In this robot, screw drives move the shoulders and the waist through short rods. Each rod has a universal joint at one end and a ball joint at the other. Design the body between them; distances are from the universal joint's centre.
- Two cheeks, 26 mm apart inside, hold the joint's trunnions. They reach back along the body to 58 mm and must be fixed to it without play.
- A shaft passes through the joint's centre, square to the trunnions. Beside the joint it is 21.5 mm thick. The body swings up to 50° from square toward it.
- The ball's centre lies at 115 mm. Its rod end has a male M10 thread, and needs 33 mm from ball to body, lock nut included.
- Thrust is 4.3 kN at most, pushing and pulling.
- Thirty a year. Low weight helps, as the rods move with the arm.

I mill it from 7075 bar: light, strong in threads, and simple enough to cut from three sides: face, flank and end.

The head is 26 mm wide, so the cheeks lie flat on it. From each side two M5 screws, at 34 and 52 mm, clamp them, and a 6 mm dowel between the screws takes the thrust without slip.

The swing sets where the head may begin. The body is 16 mm thick, and starts 28 mm from the centre. At 50° its corner is 28 cos 50° − 8 sin 50° = 11.9 mm from the shaft's axis, 1.1 mm clear of the shaft.

Behind the cheeks it narrows to 16 by 16 mm and ends at 82 mm, with an M10 thread 22 mm deep. Round that thread 177 mm² remain: 4.3 kN gives 24 MPa.

The model, in build123d:

```python
"""Push rod. The joint block's trunnions lie on x; the rod runs along -y."""

from build123d import *

LOW = (Align.CENTER, Align.CENTER, Align.MIN)
CUT = Mode.SUBTRACT


def grid(xs, ys):
    return [(x, y) for x in xs for y in ys]


def whole(half):
    """An outline from its half at +x."""
    return [*half, *((-p[0], *p[1:]) for p in half[::-1] if p[0])]


ROD_LENGTH = 115
ROD_END_REACH = 33
ROD_THICK = 16
ROD_THROAT = 28
FORK_INSIDE = 13
FORK_BOLTS = grid((-34, -52), (0,))
FORK_DOWEL = [(-43, 0)]
TIGHT = 0.02


def outline(points):
    """A polygon in the open sketch; a third number rounds that corner."""
    corners = [p[:2] for p in points]
    if sum(a[0] * b[1] - a[1] * b[0] for a, b in zip(corners, corners[1:] + corners[:1])) < 0:
        corners.reverse()
    face = Face(Wire.make_polygon(corners))
    for x, y, r in (p for p in points if len(p) > 2):
        face = face.fillet_2d(r, [face.vertices().sort_by_distance((x, y, 0))[0]])
    add(face)


def prism(points, start, end, plane=Plane.XY, mode=Mode.ADD):
    with BuildSketch(plane.offset(start)) as sketch:
        outline(points)
    extrude(sketch.sketch, amount=end - start, dir=plane.z_dir, mode=mode)


def flat(points, thickness):
    prism(points, -thickness / 2, thickness / 2)


def rounds(d, points, start, end, plane=Plane.XY, mode=Mode.ADD):
    with Locations(*(plane.location * Pos(x, y, min(start, end)) for x, y in points)):
        Cylinder(d / 2, abs(end - start), align=LOW, mode=mode)


def holes(d, points, start=-200, end=200, plane=Plane.XY):
    rounds(d, points, start, end, plane, CUT)


def bore(d, start=-200, end=200, plane=Plane.XY):
    holes(d, [(0, 0)], start, end, plane)


shank = ROD_LENGTH - ROD_END_REACH
with BuildPart() as rod:
    flat(whole([(FORK_INSIDE, -ROD_THROAT), (FORK_INSIDE, -ROD_THROAT - 32, 4), (ROD_THICK / 2, -ROD_THROAT - 44, 10), (ROD_THICK / 2, -shank)]), ROD_THICK)
    holes(5, FORK_BOLTS, plane=Plane.YZ)
    holes(6 - TIGHT, FORK_DOWEL, plane=Plane.YZ)
    bore(10, shank - 22, shank, Plane.XZ)

result = rod.part
```
